Behind a motor plate, four M5 screws need something to pull against. The servo slides ±2 mm in slots to tension its belt, so whatever takes the screws has to move with it, and a fitter has only one hand free. Datum: the motor's axis and the plate's outer face.

- **Screws:** M5 x 25 at 45° on a 70 mm circle. They come through an 8 mm flange and the 10 mm plate.
- **Pulley:** 32.5 mm across its flanges, starting 5 mm off the face. It must pass through when the motor is drawn out.
- **Belt:** its near edge runs 6.5 mm off the face.
- **Cover:** its inside is 34.25 mm above the axis.
- **Load:** the belt pulls with 400 N, 24 mm from the motor's face.

Three per machine make 300 a year.

Four loose nuts would each need a spanner in a narrow space. One plate with four threads can't turn, so the fitter only works the key from the motor's side, and it slides along with the motor.

Steel S235 suits threads that are loosened each time the belt is set. At 5 mm thick it gives M5 six threads. Much more would crowd the belt, which clears the plate by 1.5 mm. The screws end 2 mm beyond it, outside the belt's path.

The 40 mm hole lets the 32.5 mm pulley through with 3.75 mm all round.

The outline is 64 mm square with 4 mm corners. It reaches 7.25 mm past the thread centres and stays 2.25 mm under the cover. Outline and holes are laser-cut, then tapped.

The part in CadQuery (millimetres):

```python
"""Nut plate. X is the motor's axis, from the middle of the thickness; the motor plate's outer face is at x = 2.5."""

import cadquery as cq

MOTOR_PLATE_NUT = 5
SERVO_60_CIRCLE = 70

plate = (
    cq.Workplane("XY")
    .box(MOTOR_PLATE_NUT, 64, 64)
    .edges("|X")
    .fillet(4)
    .faces(">X")
    .workplane(origin=(0, 0, 0))
    .hole(40)
    .faces(">X")
    .workplane(origin=(0, 0, 0))
    .polarArray(SERVO_60_CIRCLE / 2, 45, 360, 4)
    .hole(5)
)

result = plate
```
